- Collects a robot vacuum's dust; the owner lifts it out, looks whether it's full and empties it.
- Datum: the well's floor, the bin's front face, and its end toward the fan.
- Well: 119 × 46 mm at the floor, 121 × 48 mm at 64 mm up; a cover lies 71 mm up.
- Air in, front face: a foam gasket with an opening from 19.8 to 70.8 mm from the fan end, 3.5 to 24.5 mm up.
- Air out, fan end: a ring gasket, 35.4 mm inside, centred 20.9 mm from the front and 32 mm up.
- Inside, before the outlet: a filter 40.4 × 56 × 11 mm with a 6 mm foam gasket to squeeze, and a thin mesh.
- Lid, on the rim: its spigot reaches 4 mm down inside, 1.3 mm off the walls, with a rubber seal in the gap.
- Inside the front face: a rubber flap, 46.6 × 25 × 0.5 mm, glued on above the inlet, keeps the dust in.
- Folding handle: a 2.8 mm peg at each end, 22.4 mm from the front, 66.4 mm up.
- 200 ml of dust, 25 kPa of suction if the nozzle is blocked, 30 N on the handle.
- 300,000 a year.

To show the dust, the bin is clear polycarbonate from a polished mould. PC also survives being knocked against a dustbin.

It fills the well: 117.6 × 44.8 mm at the foot and 62 mm high, with 2 mm walls that widen upward by the draft. Before the filter that leaves 96.8 × 40.8 × 56 mm = 221 ml. Two upright guides hold mesh and filter against the gasket at the fan end.

The inlet is 43 × 17 mm and the outlet 29 mm across, both smaller than their gaskets' openings, so the foam always lies on wall. Slides in the mould form them. The lower edge has a 1.2 mm chamfer, which leads it past the gaskets.

A tab at each end rises 8 mm above the rim with a 3 mm eye for the handle. Over each eye 2.1 mm is left, and at 15 N that shears at about 2 MPa.

With the nozzle blocked, a long wall sees 117.6 × 62 × 0.025 = 182 N. How far its rim bows in has to be tested.

The model, in CadQuery:

```python
"""Dust bin, drawn about the robot's centre. The well's floor is z = 22; at the foot, the bin's front face is y = 2.6 and its end toward the fan x = 33.8."""

from math import radians, tan
import cadquery as cq

WALL = 2
THIN = 1.6
SKIN = 3
DRAFT = 0.6
LEAN = tan(radians(DRAFT))
ROOT = 0.8  # radius of inside corners, half of a thin wall
PLATE_TOP = 22
DUCT = (-33, 10, 26, 39)
BIN = (-83.8, 33.8, 2.6, 47.4)
BIN_TOP = 84
FILTER_X = (17.2, 28.2)
BAIL = (25, 88.4)
BAIL_PEG = 2.8
EAR_WIDTH = 10
EAR_TOP = 92
FAN = (23.5, 54)
FAN_NECK = 35

BIN_INLET = (DUCT[0], DUCT[1], 28, 45)


def bin_plan(inset=0, z=PLATE_TOP):
    grow = (z - PLATE_TOP) * LEAN - inset
    return (
        cq.Sketch()
        .rect(BIN[1] - BIN[0] + 2 * grow, BIN[3] - BIN[2] + 2 * grow)
        .vertices()
        .fillet(max(4.5 - inset, 1))
    )


BIN_ENDS = [(x + way * (BIN_TOP - PLATE_TOP) * LEAN, way) for x, way in zip(BIN[:2], (-1, 1))]  # each end of the rim, and the way out

floor = PLATE_TOP + WALL
rim = cq.Workplane("XY", origin=((BIN[0] + BIN[1]) / 2, (BIN[2] + BIN[3]) / 2, BIN_TOP))

body = (
    rim.placeSketch(bin_plan(0, BIN_TOP))
    .extrude(PLATE_TOP - BIN_TOP, taper=DRAFT)
    .faces("<Z")
    .edges()
    .chamfer(1.2)  # leads in past the gaskets
)

# A pocket whose floor meets its walls in a radius.
room = (
    cq.Workplane("XY", origin=((BIN[0] + BIN[1]) / 2, (BIN[2] + BIN[3]) / 2, BIN_TOP))
    .placeSketch(bin_plan(WALL, BIN_TOP))
    .extrude(floor - BIN_TOP, taper=DRAFT)
    .faces("<Z")
    .edges()
    .fillet(ROOT)
)

# they hold the filter against its gasket
ribs = (
    cq.Workplane("XY", origin=(0, 0, floor))
    .pushPoints([(FILTER_X[0] - THIN - SKIN / 2, y) for y in (BIN[2] + 2.6, BIN[3] - 2.6)])
    .rect(SKIN, 4.4)
    .extrude(BIN_TOP - 6 - floor, taper=DRAFT)
)

bin_ears = (
    cq.Workplane("XY", origin=(0, 0, BIN_TOP))
    .pushPoints([(x - way * WALL / 2, BAIL[0]) for x, way in BIN_ENDS])
    .rect(WALL, EAR_WIDTH)
    .extrude(EAR_TOP - BIN_TOP, taper=DRAFT)
)

# What the mould's slides form
inlet = (
    cq.Workplane(
        "XZ",
        origin=((BIN_INLET[0] + BIN_INLET[1]) / 2, BIN[2] - 1, (BIN_INLET[2] + BIN_INLET[3]) / 2),
    )
    .placeSketch(
        cq.Sketch()
        .rect(BIN_INLET[1] - BIN_INLET[0], BIN_INLET[3] - BIN_INLET[2])
        .vertices()
        .fillet(3)
    )
    .extrude(-(WALL + 1.4), taper=DRAFT)
)
fan_neck = (
    cq.Workplane("YZ", origin=(BIN[1] + 1, 0, 0))
    .moveTo(*FAN)
    .circle((FAN_NECK - 6) / 2)
    .extrude(-(WALL + 1.3), taper=DRAFT)
)
fan_eye = (
    cq.Workplane("YZ", origin=(BIN[1] + 1, 0, 0))
    .moveTo(*BAIL)
    .circle((BAIL_PEG + 0.2) / 2)
    .extrude(-(WALL + 1.3), taper=DRAFT)
)
far_eye = (
    cq.Workplane("YZ", origin=(BIN[0] - 1, 0, 0))
    .moveTo(*BAIL)
    .circle((BAIL_PEG + 0.2) / 2)
    .extrude(WALL + 1.3, taper=DRAFT)
)

result = (
    body.cut(room)
    .union(ribs)
    .union(bin_ears)
    .cut(inlet)
    .cut(fan_neck)
    .cut(fan_eye)
    .cut(far_eye)
)
```
